One end of a wet washing head needs a plate that carries the brush's bearing and its motor. From the brush's axis, x forward, z off the wall, outward from the end of the head's beam: the bearing is 26 mm wide and 8 thick, and the roller's length varies by 0.4 mm; the motor is at (-35.5, 32.3) on the beam's side, with an 18 mm pilot and M3 threads on a 26 mm circle, on the x and z directions. M4 screws enter the beam at (-5, 47), (33, 46), (-54, 6) and (44, 6), an M8 screw holds a spray pipe at (34, 34), and a 10 mm plug passes at (16, 42). Belt pulleys 32 mm wide turn on both axes from 10.5 mm outward, and their belt pulls 140 N; a hood leaves x -64 to 58 low down and z 58 above the motor's axis, rising forward. The need is 200 a year.

I mill it from 10 mm acetal plate: it does not corrode in the spray, and bearing seat and motor pilot come out of one clamping, which holds the belt's 48 mm centre distance. Ten millimetres also leaves 0.5 mm to the pulleys. The brush's pulley moves with the roller, though: the same end play at the far end can bring it 0.4 mm nearer, to 0.1 mm, and a roller sawn short brings it nearer still. So that pulley must be set on its shaft with the roller pushed toward the far end and 0.2 mm still free.

The bearing seat is 26.04 mm wide and 8.4 deep, so the bearing slips in and has 0.4 mm of end play for the roller's length. Behind it a 22 mm bore leaves a 2 mm shoulder, 1.6 mm thick.

The motor's screws lie under its pulley's flange, so their heads sink into counterbores 3.5 mm deep; 6.5 mm stays beneath them. The upper two beam screws are sunk 4 mm.

A 12 mm hole lets the plug through, and 8.5 mm takes the pipe's screw. The outline keeps inside the hood and ends 21 mm below the brush's axis.

The model, in FreeCAD:

```python
"""Left end plate, drawn where it stands on the robot: the brush's axis is at x = 396, z = 30, the beam's end at y = 372, and y points outward."""

import FreeCAD as App
import Part
from FreeCAD import Vector
import math


def ring_of(diameter, count, first=0, centre=(0, 0)):
    angles = [math.radians(first + k * 360 / count) for k in range(count)]
    return [(centre[0] + diameter / 2 * math.cos(a), centre[1] + diameter / 2 * math.sin(a)) for a in angles]


CLEAR = {2.5: 2.9, 3: 3.4, 4: 4.5, 5: 5.5, 6: 6.6}
HOOD_END_SCREWS = [(342, 36), (440, 36)]
BEARING_6000 = (10, 26, 8)
HEAD_Y, END_PLATE_T = 372, 10
BEAM_PORTS = [(391, 77), (429, 76)]
END_PLATE = [(335, 9, 3), (338.5, 75, 6), (349, 85, 6), (433, 90, 10), (444, 62, 20), (451, 9, 3)]
BRUSH_AT = (396, 30)
BRUSH_MOTOR_AT = (360.5, 62.3)
BRUSH_MOTOR_CIRCLE = 26
BRUSH_MOTOR_PILOT = 18
BRUSH_SEAT, BRUSH_SEAT_DEPTH = BEARING_6000[1] + 0.04, BEARING_6000[2] + 0.4  # the roller's bearings slip in, with end play for the sawn lengths
PIPE_AT = (430, 64)
EDGE_LEAD_AT = (412, 72)
EDGE_LEAD_HOLE = 12


def outline(points, y):
    """A closed outline through points (x, z) at height y; the third number rounds that corner."""
    corners = [Vector(p[0], y, p[1]) for p in points]
    arcs = []
    for i, corner in enumerate(corners):
        radius = points[i][2]
        back = (corners[i - 1] - corner).normalize()
        ahead = (corners[(i + 1) % len(corners)] - corner).normalize()
        half = back.getAngle(ahead) / 2
        reach = radius / math.tan(half)
        middle = (back + ahead).normalize() * (radius / math.sin(half) - radius)
        arcs.append((corner + back * reach, corner + middle, corner + ahead * reach))
    edges = []
    for i, (start, middle, end) in enumerate(arcs):
        edges.append(Part.LineSegment(arcs[i - 1][2], start).toShape())
        edges.append(Part.Arc(start, middle, end).toShape())
    return Part.Face(Part.Wire(edges))


def pad(points, start, end):
    """Extrudes an outline's points along y from start to end."""
    return outline(points, start).extrude(Vector(0, end - start, 0))


def holes(d, spots, start, end):
    """Cylinders along y, to be cut at the spots (x, z)."""
    return [Part.makeCylinder(d / 2, abs(end - start), Vector(x, min(start, end), z), Vector(0, 1, 0)) for x, z in spots]


side = 1

inner, outer = side * HEAD_Y, side * (HEAD_Y + END_PLATE_T)
plate = pad(END_PLATE, inner, outer)
plate = plate.cut(holes(BRUSH_SEAT, [BRUSH_AT], inner, inner + side * BRUSH_SEAT_DEPTH))
plate = plate.cut(holes(BEARING_6000[1] - 4, [BRUSH_AT], inner, outer))
plate = plate.cut(holes(CLEAR[4], BEAM_PORTS + HOOD_END_SCREWS, inner, outer))
plate = plate.cut(holes(8.5, [PIPE_AT], inner, outer))
plate = plate.cut(holes(EDGE_LEAD_HOLE, [EDGE_LEAD_AT], inner, outer))
plate = plate.cut(holes(8, BEAM_PORTS, outer - side * 4, outer))
if side > 0:
    screws = ring_of(BRUSH_MOTOR_CIRCLE, 4, 0, BRUSH_MOTOR_AT)
    plate = plate.cut(holes(BRUSH_MOTOR_PILOT, [BRUSH_MOTOR_AT], inner, outer))
    plate = plate.cut(holes(CLEAR[3], screws, inner, outer))
    plate = plate.cut(holes(6, screws, outer - 3.5, outer))

result = plate
Part.show(result)
```
